A fork carriage runs on rollers inside two mast channels and needs an end stop at the top and bottom of each, so 240 a year. Measured from the inner face of the channel's 14 mm web, the roller fills the space from 12 to 38 mm, and the carriage's side plate passes at 51. The roller is 101.5 mm in diameter, and the channel is 102 mm wide between its flanges. At worst the laden carriage rests on the two lower stops with 5.9 kN each. The stops must come off from inside the mast, so that the carriage can be taken out.

The roller itself is the thing to catch, since it is the strongest part that passes. A block standing 25 mm off the web reaches 13 mm under it.

One M12 screw through the middle holds the block to the web. Its head adds 12 mm, which leaves 14 to the carriage's side plate, and a key reaches it from inside the mast. In shear, 5.9 kN on the thread's 84 mm² is 70 MPa.

The block is S355, 60 mm across the channel and 40 high, so 13 mm of steel lies between the roller and the hole. It is cut from 25 mm plate and drilled. It is the same at both ends and on both sides.

The part in build123d (millimetres):

```python
"""Stop block."""

from build123d import *

CUT = Mode.SUBTRACT
CLEAR = {3: 3.4, 4: 4.5, 5: 5.5, 6: 6.6, 8: 9, 10: 11, 12: 13.5, 16: 17.5}
STOP_W = 60
STOP_H = 40
STOP_T = 25


def block(x0, x1, y0, y1, z0, z1, radius=0, mode=Mode.ADD):
    with BuildSketch(Plane.XY.offset(z0)) as plan:
        with Locations(((x0 + x1) / 2, (y0 + y1) / 2)):
            RectangleRounded(abs(x1 - x0), abs(y1 - y0), radius) if radius else Rectangle(abs(x1 - x0), abs(y1 - y0))
    extrude(plan.sketch, z1 - z0, mode=mode)


def rounds(d, z0, z1, spots=((0, 0),), mode=Mode.ADD):
    """Upright cylinders."""
    with Locations(*[(x, y, (z0 + z1) / 2) for x, y in spots]):
        Cylinder(d / 2, abs(z1 - z0), mode=mode)


with BuildPart() as stop:
    block(-STOP_W / 2, STOP_W / 2, -STOP_H / 2, STOP_H / 2, 0, STOP_T)
    rounds(CLEAR[12], 0, STOP_T, mode=CUT)

result = stop.part
```
